Upper half of a folding quadcopter's body; 100,000 a year. Millimetres from the centre line: x aft, z from back toward belly, with the back's outer face at z 21.5 from x -30 to -7, where it is flat, and sloping toward the belly fore and aft of that. Undersides face the back, as in assembly.
- Four arms turn about z at (-25, ±33.5) and (25, ±32). Roots are 15 wide, 7.3 deep, bored 4.75, with back faces at z 33.7 and 54.2.
- They open 36.5° off square and fold 128.4° (front) and 123.5° (rear). Two spring teeth under each root, 0.6 high at radius 5, need rests at both ends.
- The lower shell meets it at z 40 (nose), 33.5 (front arms), 54 (rear arms) and 39.5 (tail), with 1.4 screws at (-60.2, ±15.8, 52), (-0.3, ±19.3, 54), (60.6, ±15, 39.5), and 1.7 screws on the arms' four axes. Its stops for the open arms reach 2.2 past the seam into this shell's arm lugs and bear on their walls.
- Circuit board: underside z 36, holes (-46.5 and -8.5, ±16.5).
- Battery, 24 wide, slides in from the tail; underside z 32.5.
- Camera trunnions, 4 across: x -57.8, z 54.
- Push button, 7 across: (-29.5, 0).

Nearly everything this shell carries is set down on it from one side. It is therefore one ABS moulding that opens along z, with 1.3 mm walls, 1.5 mm across the flat of the back, and all posts and ribs on the core.

Each arm turns on a post 4.5 mm across at its tip. The post ends 1.8 mm beyond the arm, so the lower shell can be screwed down on the post and leave the arm free. Its foot is cored from outside, which avoids a thick lump under the back.

A ring-shaped track lies 0.2 mm below each root. Notches 0.25 mm deep catch the spring teeth at the open and folded angles, and ribs tie the track to the post and the wall.

Pillars of 3.4 mm bring the board to z 36. Two rails stop 0.3 mm short of the battery, and further ribs guide its sides. Two ribs in the nose carry half of each trunnion's bearing. A short collar round a 7.4 mm hole guides the button.

CAD program (CadQuery, mm):

```python
"""Top shell."""

import math
import cadquery as cq

DRAFT = 1.0  # outer walls
PIN_DRAFT = 0.6  # ribs, bosses and cored holes
PILOT = 1.1
PILLAR = 3.4  # round a pilot hole
SPIGOT, SPIGOT_HIGH = 2.8, 0.8  # locates one half on the other
WALL = 1.3
BACK = 21.5
WIDEST = 43.5  # the plan holds at this height
EDGE = 1.4  # chamfer round the front lugs and at the tail's corners
NOSE, TAIL = -66.2, 67.5
FORE_PLAN = [(NOSE, 17.8, 3.5), (-49.5, 24, 4), (-7, 24.5, 6)]
REAR_LUG = [(17, 21.3, 3.5), (17, 38.8, 5), (34.5, 38.8, 5), (34.5, 20.7, 3.5)]
TAIL_HALF = 17.5
FRONT_LUG = [(-43.5, 21, 0), (-37.4, 27, 3), (-32.5, 41, 3), (-16.8, 41, 5), (-16.8, 27, 3), (-11, 21, 0)]  # flares into the body's side
FRONT_LUG_BOTTOM = 25.5
REAR_LUG_BOTTOM = 44
CROWN = [(-67.5, 17.3, 33.5), (-49.5, 24, 26), (-30, 24.2, 24), (-7, 24.5, 24), (17, 21.3, 24.5), (61, 18.1, 27.3), (69, 17.4, 30)]  # x, half width, lower edge
CROWN_BEVEL = (5, 2.5)  # wide, deep
BACK_VENTS = (-18, 14, 3.2)  # middle, length, pitch; the slots are cut 3 farther aft and 2 shorter
SWEEP = 36.5  # of an open arm, from square to the body
FRONT_HINGE, REAR_HINGE = (-25, 33.5, 41), (25, 32, 61.5)  # z: the arm's belly face
FRONT_FOLD, REAR_FOLD = 128.4, 123.5  # until the pod meets the body
HINGE_PLAY = 0.2
POST, POST_IN = 4.6, 1.8  # across, and how far it enters the belly shell
HINGE_SCREW = 1.7
STOP_TIE = 62
STOP_TONGUE = 2.2
DETENT_R = 5
DETENT_WIDE = 2.2
DETENT_TOOTH = 0.6
DETENT_FLANK = 45
DETENT_PRELOAD = 0.15
ARM_DEEP = 7.3
CASE_HALF = 12
CASE_BOTTOM = 32.5
CASE_PLAY = 0.3
RAIL_Y, GUIDE_Y = 7.4, CASE_HALF  # ribs in the shells; the guides stand 0.2 off the drafted case
BOARD_X = -27.5
BOARD_Z = 36
BOARD_HOLES = [(i * 19, j * 16.5) for i in (1, -1) for j in (1, -1)]
BUTTON_X = -29.5
BUTTON_D = 7
CAMERA_AT = (-57.8, 0, 54)
TRUNNION = 4
CHEEK_Y = 6.3
CAMERA_SILL = 49.4
CAMERA_NOTCH = (-53.3, 5.8)
LOW_SEAM, HIGH_SEAM = (z - ARM_DEEP - HINGE_PLAY for _, _, z in (FRONT_HINGE, REAR_HINGE))
NOSE_SEAM, TAIL_SEAM = 40, 39.5
SEAM = [(-110, NOSE_SEAM, 0), (-62, NOSE_SEAM, 10), (-46, LOW_SEAM, 10), (1, LOW_SEAM, 4), (6, HIGH_SEAM, 4), (44, HIGH_SEAM, 6), (50, TAIL_SEAM, 7), (110, TAIL_SEAM, 0)]
SHELL_SCREWS = [(x, j * y, z) for x, y, z in ((-60.2, 15.8, 52), (-0.3, 19.3, 54), (60.6, 15, TAIL_SEAM)) for j in (1, -1)]  # z: where the shells' bosses meet
ARMS = {
    "front right": ((FRONT_HINGE[0], -FRONT_HINGE[1], FRONT_HINGE[2]), -90 - SWEEP, FRONT_FOLD),
    "front left": (FRONT_HINGE, 90 + SWEEP, -FRONT_FOLD),
    "rear right": ((REAR_HINGE[0], -REAR_HINGE[1], REAR_HINGE[2]), -90 + SWEEP, -REAR_FOLD),
    "rear left": (REAR_HINGE, 90 - SWEEP, REAR_FOLD),
}


def tan(degrees):
    return math.tan(math.radians(degrees))


def both_sides(half):
    """A whole plan from the corners of its +y half."""
    return [*half, *((x, -y, r) for x, y, r in reversed(half) if y)]


def paired(x, y):
    return [(x, y), (x, -y)]


def rectangle(x0, x1, y0, y1, radius=0):
    return [(x0, y0, radius), (x1, y0, radius), (x1, y1, radius), (x0, y1, radius)]


def turned(angle):
    return cq.Location(cq.Vector(0, 0, 0), cq.Vector(0, 0, 1), angle)


def outline(corners, inset=0.0, z=0.0):
    """The lines and arcs through rounded corners, moved inward by inset."""
    points = [cq.Vector(x, y, z) for x, y, _ in corners]
    way = math.copysign(1, sum(a.cross(b).z for a, b in zip(points, points[1:] + points[:1])))
    turns = []
    for k, (_, _, radius) in enumerate(corners):
        a, b = (points[k] - points[k - 1]).normalized(), (points[(k + 1) % len(points)] - points[k]).normalized()
        corner = points[k] + cq.Vector(0, 0, way).cross(a + b) * (inset / (1 + a.dot(b)))
        turn = way * a.cross(b).z / (1 + a.dot(b))
        run = abs(turn) * max(radius - math.copysign(1, turn) * inset, 0.3) if radius else 0
        turns.append((corner - a * run, a, corner + b * run))
    edges = []
    for (start, heading, end), (following, _, _) in zip(turns, turns[1:] + turns[:1]):
        if (end - start).Length > 1e-6:
            edges.append(cq.Edge.makeTangentArc(start, heading, end))
        if (following - end).Length > 1e-6:
            edges.append(cq.Edge.makeLine(end, following))
    return edges


def wall_between(a, b):
    """The flat or conical face between two edges of outlines that lie one over the other."""
    if a.geomType() == "LINE":
        corners = [a.startPoint(), a.endPoint(), b.endPoint(), b.startPoint()]
        return cq.Face.makeFromWires(cq.Wire.makePolygon(corners, close=True))
    center, other = a.arcCenter(), b.arcCenter()
    if math.hypot(center.x - other.x, center.y - other.y) > 1e-6:
        return cq.Face.makeRuledSurface(a, b)
    start = a.startPoint()
    axis = (start - center).cross(a.tangentAt(0))
    section = cq.Face.makeFromWires(cq.Wire.makePolygon([center, start, b.startPoint(), other], close=True))
    sector = cq.Solid.revolve(section, math.degrees(a.Length() / a.radius()), center, center + axis)
    return cq.Workplane(obj=sector).faces("%CONE or %CYLINDER").val()


def drafted(corners, levels, plane="XY"):
    """A solid through an outline at levels (height, inset)."""
    rims = [outline(corners, inset, z) for z, inset in levels]
    walls = [wall_between(a, b) for lower, upper in zip(rims, rims[1:]) for a, b in zip(lower, upper)]
    ends = [cq.Face.makeFromWires(cq.Wire.assembleEdges(rim)) for rim in (rims[0], rims[-1])]
    solid = cq.Solid.makeSolid(cq.Shell.makeShell([ends[0], *walls, ends[1]]))
    return solid.moved(cq.Location(cq.Plane.named(plane)))


def leaning(widest, heights, inset=0.0, degrees=DRAFT):
    """Levels of a wall that leans in from the height widest toward the last of heights."""
    way = math.copysign(tan(degrees), heights[-1] - heights[0])
    return [(z, inset + (z - widest) * way) for z in heights]


def chamfered(widest, start, end, edge, inset=0.0):
    """Levels of a drafted wall from start to a chamfered face at end."""
    way, edge = math.copysign(1, end - start), max(edge - 0.6 * inset, 0.2)
    levels = leaning(widest, (start - way * inset, end - way * (inset + edge)), inset)
    return [*levels, (end - way * inset, levels[-1][1] + edge)]


def across(corners, half, inset=0.0):
    """A side outline, drawn out to both sides."""
    return drafted(corners, [(-half, inset), (half, inset)], "XZ")


def rib(x0, x1, y0, y1, tip, root, radius=0):
    """A drafted rib that has these sizes at its tip."""
    return drafted(rectangle(x0, x1, min(y0, y1), max(y0, y1), radius), [(tip, 0), (root, -abs(root - tip) * tan(PIN_DRAFT))])


def pins(places, d, tip, root):
    """Drafted bosses or cored holes that have this diameter at their tips."""
    high, way = abs(root - tip), math.copysign(1, root - tip)
    pin = cq.Solid.makeCone(d / 2, d / 2 + high * tan(PIN_DRAFT), high, cq.Vector(0, 0, tip), cq.Vector(0, 0, way))
    return cq.Workplane("XY").pushPoints(places).eachpoint(lambda loc: pin.moved(loc), True)


def bores(places, d, z0, z1):
    """Short seats and pin holes, without draft."""
    return cq.Workplane("XY", origin=(0, 0, min(z0, z1))).pushPoints(places).circle(d / 2).extrude(abs(z1 - z0))


def pilots(places, mouth, depth, d=PILOT):
    """Drafted holes for tapping screws, sunk from the height mouth; a negative depth sinks them upward."""
    return pins(places, d - 0.04, mouth - depth, mouth + math.copysign(0.05, depth))


def under_seam():
    return across([*SEAM, (110, -20, 0), (-110, -20, 0)], 90)


def top_skin(inset=0.0):
    """The top shell as one solid, up past its seam; with inset, that far inside it."""
    wide, deep = CROWN_BEVEL
    lift = 1.15 * inset
    sections = []
    for x, half, z in CROWN:
        section = both_sides([(60, half + wide, 0), (z + deep + lift, half + wide, 0), (z - deep + lift, half - wide, 0)])
        sections.append(cq.Wire.makePolygon([cq.Vector(x, y, h) for h, y, _ in section], close=True))
    plan = [*FORE_PLAN, *((x, y, 0) for x, y, _ in (REAR_LUG[0], REAR_LUG[-1])), (TAIL - EDGE, TAIL_HALF + 0.1, 0), (TAIL, TAIL_HALF - EDGE, 0)]
    skin = (
        cq.Workplane(obj=drafted(both_sides(plan), leaning(WIDEST, (HIGH_SEAM + 2 + inset, BACK - 2), inset)))
        .intersect(cq.Workplane(obj=cq.Solid.makeLoft(sections, True)))
        .union(drafted(both_sides([(10, 21.6, 0), *REAR_LUG, (41, 19.9, 0)]), [(z, i + 0.17) for z, i in chamfered(HIGH_SEAM, HIGH_SEAM + 1, REAR_LUG_BOTTOM, 0.8, inset)]))
    )
    for side in (1, -1):
        skin = skin.union(drafted([(x, side * (y - 2 * inset * (not r)), r) for x, y, r in FRONT_LUG], chamfered(LOW_SEAM, LOW_SEAM + 1, FRONT_LUG_BOTTOM, EDGE, inset)))
    return skin


def hinge_frames():
    """For each hinge: its place in plan, the side of its open stop, and the height of the shells' seam."""
    return [(cq.Location(cq.Vector(x, y, 0)) * turned(heading), -math.copysign(1, fold), z - ARM_DEEP - HINGE_PLAY) for (x, y, z), heading, fold in ARMS.values()]


def cheeks(root):
    """The two ribs that carry the camera's trunnions."""
    x, _, z = CAMERA_AT
    return [rib(x - 4.5, x + 4.5, side * CHEEK_Y, side * (CHEEK_Y + WALL), z, root) for side in (1, -1)]


def trunnion_seat():
    return cq.Workplane("XZ", origin=(CAMERA_AT[0], 10, CAMERA_AT[2])).circle(TRUNNION / 2 + 0.08).extrude(20)


def detent_teeth(angles, base):
    """Radial teeth that hang from the height base."""
    tip = 0.35
    root = tip + DETENT_TOOTH / tan(DETENT_FLANK)
    tooth = drafted([(-root, base, 0), (-tip, base - DETENT_TOOTH, 0), (tip, base - DETENT_TOOTH, 0), (root, base, 0)], [(DETENT_R - DETENT_WIDE / 2, 0), (DETENT_R + DETENT_WIDE / 2, 0)], "YZ")
    return [tooth.moved(turned(angle)) for angle in angles]


def top_bay():
    return rib(TAIL - 12, TAIL + 4, -CASE_HALF - 0.15, CASE_HALF + 0.15, CASE_BOTTOM - CASE_PLAY, TAIL_SEAM + 2)


def lug_floor(x):
    return FRONT_LUG_BOTTOM if x < 0 else REAR_LUG_BOTTOM


def hinge_core(x, y, d=2.2, deep=7):  # hollows the foot of a hinge post
    return pins([(x, y)], d, lug_floor(x) + deep, lug_floor(x) - 1)


def make_top_shell():
    posts = [(BOARD_X + x, y) for x, y in BOARD_HOLES]

    # join the screw pillars to the wall
    ties = cq.Workplane("XY").newObject([rib(x - 1.1, x + 1.1, y, y + math.copysign(6, y), HIGH_SEAM, BACK) for x, y, _ in SHELL_SCREWS])
    inside = ties.intersect(cq.Workplane(obj=under_seam()))
    for x, y, z in SHELL_SCREWS:
        inside = inside.union(pins([(x, y)], PILLAR, z, BACK))
    for at, side, seam in hinge_frames():  # the detent's track, and ribs that tie it to the post and the wall
        tie = at * turned(side * STOP_TIE)
        inside = (
            inside.union(pins([(0, 0)], 2 * DETENT_R + 1.2, seam, seam - 9).val().moved(at))
            .cut(pins([(0, 0)], 2 * DETENT_R - 1.4, seam - 9, seam + 1).val().moved(at))
            .union(rib(-DETENT_R, DETENT_R, -0.7, 0.7, seam - 0.7, seam - 9).moved(tie))
            .union(rib(DETENT_R, 13, -0.7, 0.7, seam - STOP_TONGUE - 0.3, seam - 9).moved(tie))
        )
    for x, y in paired(*FRONT_HINGE[:2]):
        inside = inside.union(rib(x - 2.5, x + 2.5, y + math.copysign(DETENT_R - 0.2, y), y + math.copysign(9, y), LOW_SEAM - 1, FRONT_LUG_BOTTOM))
    inside = inside.union(pins(posts, PILLAR, BOARD_Z, BACK))
    for cheek in cheeks(BACK):
        inside = inside.union(cheek)
    inside = inside.union(pins([(BUTTON_X, 0)], BUTTON_D + 2.6, BACK + 3, BACK))
    for side in (1, -1):  # rails and side guides for the battery
        inside = inside.union(rib(0, TAIL, side * RAIL_Y, side * (RAIL_Y + WALL), CASE_BOTTOM - CASE_PLAY, BACK))
        inside = inside.union(rib(4, 54, side * GUIDE_Y, side * (GUIDE_Y + WALL), CASE_BOTTOM + 4, BACK))
    inside = inside.intersect(top_skin(WALL / 2))

    shell = (
        top_skin()
        .cut(top_skin(WALL))
        .intersect(cq.Workplane(obj=under_seam()))
        .union(inside)
        .union(rib(NOSE + 0.2, NOSE + WALL - 0.05, -CAMERA_NOTCH[1], CAMERA_NOTCH[1], CAMERA_SILL, NOSE_SEAM))  # the sill under the lens
        .cut(cq.Workplane(obj=top_bay()))
    )
    for x, y, z in SHELL_SCREWS:
        shell = shell.union(bores([(x, y)], SPIGOT, z, z + SPIGOT_HIGH))
        shell = shell.cut(pilots([(x, y)], z + SPIGOT_HIGH, 4.8))
    for (x, y, z), heading, fold in ARMS.values():
        notches = detent_teeth([heading + turn + half for turn in (0, fold) for half in (0, 180)], z - ARM_DEEP + DETENT_PRELOAD)
        shell = (
            shell.union(pins([(x, y)], POST - 0.1, z + POST_IN, lug_floor(x) + WALL / 2))
            .cut(pilots([(x, y)], z + POST_IN, 6, 0.8 * HINGE_SCREW))
            .cut(hinge_core(x, y))
            .cut(cq.Workplane("XY").newObject([notch.moved(cq.Location(cq.Vector(x, y, 0))) for notch in notches]))
        )
    shell = shell.cut(pilots(posts, BOARD_Z, 4))
    shell = shell.cut(trunnion_seat()).cut(bores([(BUTTON_X, 0)], BUTTON_D + 0.4, BACK - 1, BACK + 4))
    middle, length, pitch = BACK_VENTS
    vents = cq.Workplane("XY", origin=(middle + 3, 0, BACK - 1)).rarray(1, pitch, 1, 7).slot2D(length - 2, 1.2).extrude(3)
    return shell.cut(vents)


result = make_top_shell()
```
